Under a robotic mower's nose, this part joins a free-turning wheel to the chassis, swivels, and drops 10 mm when the nose is lifted, so that a magnet on its top leaves a sensor. In mm from the lawn under the swivel axis, two 8 mm bearings stand between z 122 and 150, and the wheel, 90 across and 42 wide, turns on two more such bearings, 28 over their outer faces, with its axle at z 45 and 18 behind the swivel axis. Collars 12 across and 6 long stop it under the lower swivel bearing and inside the wheel's, while washers with M4 screws close both ends; it bears 110 N at the wheel's middle, in mud and wet grass, and 120,000 are made a year.

One rod serves as swivel pin, leg and axle, so there is no fork to weld or to trap grass.

- Cold-drawn 304 rod resists rust and needs no turning. At 7.94 mm it slides in 8 mm bearings with 0.06 mm of play, which the drop depends on.
- From the swivel axis it bends out past one side of the wheel and returns as the axle, 34 mm from the wheel's middle. There 110 N × 34 mm over 49 mm³ gives 76 MPa.
- The bends have a radius of 12 mm.
- The top ends at z 160. Its washer therefore meets the upper bearing after 10 mm of drop.
- Pins of 3 mm hold the collars. Their holes run along the neutral line of bending, where they cost little strength.
- Both ends are chamfered and tapped M4, 10 mm deep.

CAD program (FreeCAD, mm):

```python
"""Caster stem."""

import math

import FreeCAD as App
import Part
from FreeCAD import Vector

TRAIL = 18
CASTER_R = 45
STEM_D = 7.94
STEM_BEND = 12
STEM_TOP = 160
STEM_PATH = [Vector(-TRAIL, 14, CASTER_R), Vector(-TRAIL, -34, CASTER_R), Vector(-4, -31, 86), Vector(0, 0, 110), Vector(0, 0, STEM_TOP)]
STEM_ENDS, STEM_TAP = [(STEM_PATH[-1], Vector(0, 0, -1)), (STEM_PATH[0], Vector(0, -1, 0))], 10
B608 = (8, 22, 7)
CROSS_PIN = 3
CASTER_BEARING = 7
TOWER_FOOT = 122
COLLAR = (12, 6)
STEM_PINS = [
    (Vector(0, 0, TOWER_FOOT - COLLAR[1] / 2), Vector(0, 1, 0)),
    (Vector(-TRAIL, -CASTER_BEARING - B608[2] - COLLAR[1] / 2, CASTER_R), Vector(1, 0, 0)),
]


def rod(points, d, radius):
    """Round stock bent through the points."""
    edges = []
    start = points[0]
    for before, corner, after in zip(points, points[1:], points[2:]):
        u = (before - corner).normalize()
        v = (after - corner).normalize()
        half = u.getAngle(v) / 2
        setback = radius / math.tan(half)
        bend_start = corner + u * setback
        bend_end = corner + v * setback
        bend_mid = corner + (u + v).normalize() * (radius / math.sin(half) - radius)
        edges.append(Part.LineSegment(start, bend_start).toShape())
        edges.append(Part.Arc(bend_start, bend_mid, bend_end).toShape())
        start = bend_end
    edges.append(Part.LineSegment(start, points[-1]).toShape())
    profile = Part.Wire([Part.Circle(points[0], points[1] - points[0], d / 2).toShape()])
    return Part.Wire(edges).makePipeShell([profile], True, False)


stem = rod(STEM_PATH, STEM_D, STEM_BEND)
rims = [
    e for e in stem.Edges
    if isinstance(e.Curve, Part.Circle) and any((e.Curve.Center - at).Length < 0.1 for at, _ in STEM_ENDS)
]
stem = stem.makeChamfer(0.5, rims)
for at, way in STEM_ENDS:  # M4
    stem = stem.cut(Part.makeCylinder(2, STEM_TAP, at, way))
    stem = stem.cut(Part.makeCylinder(1.65, STEM_TAP + 1.5, at, way))
for at, way in STEM_PINS:
    stem = stem.cut(Part.makeCylinder(CROSS_PIN / 2, COLLAR[0], at - way * (COLLAR[0] / 2), way))

result = stem
Part.show(result)
```
